The upper flange of a subsea lifting beam's outer module carries the sling eyes.

- It lies on a 25.4 mm web and runs 3,872.9 mm between a joint plate and an end plate.
- The lower flange is 406.4 mm wide; the flanges' centres are 368.3 mm apart.
- Two padeyes, 380 mm long and 50.8 mm thick, are welded on top in line with the web, 1,078 and 3,268 mm from the joint end. A bar lug stands between them, at 2,053 mm.
- Worst rigging: slung from the inner padeye, with a grab's 78.5 kN hanging 2,190 mm outboard. Allow for twice that.
- Seawater; four a year.

Slung from the inner eye, the beam's outer end hangs down and this flange is in tension. The moment is 78.5 × 2.19 = 172 kNm, so the flange pulls 172 / 0.368 = 467 kN. Over 406.4 × 38.1 mm that is 30 MPa, and 60 MPa at double load.

The flange has no holes: padeyes and lug are welded on, so the tension side keeps its full section. S355 welds readily to the web and the eyes.

A wide flat of 406.4 × 38.1 mm matches the lower flange's width, and one saw cut at each end finishes the shape. The low stress shows that the thickness is generous, and it costs weight. If the beam has to be lighter, this is a piece to thin.

The model, in build123d:

```python
"""Far top flange."""

from build123d import *

T19 = 19.05
T25 = 25.4
T32 = 31.75
T38 = 38.1
BEAM_W = 406.4
FLANGE_T = T38
ADAPTER_Y = 150
BEAM_START, BEAM_JOINTS, BEAM_END = ADAPTER_Y + T19, (3340, 7640), 11570
MODULES = {"Near": (BEAM_START + T25, BEAM_JOINTS[0] - T32), "Middle": (BEAM_JOINTS[0] + T32, BEAM_JOINTS[1] - T32),
           "Far": (BEAM_JOINTS[1] + T32, BEAM_END - T25)}


def holes(d, points):
    with Locations(*[tuple(p) for p in points]):
        Circle(d / 2, mode=Mode.SUBTRACT)


def module_length(module):
    return MODULES[module][1] - MODULES[module][0]


module = "Far"
points = ()

with BuildPart() as piece:
    with BuildSketch():
        Rectangle(BEAM_W, module_length(module), align=(Align.CENTER, Align.MIN))
        for size, group in points:
            holes(size, [(x, y - MODULES[module][0]) for x, y in group])
    extrude(amount=FLANGE_T)

result = piece.part
```
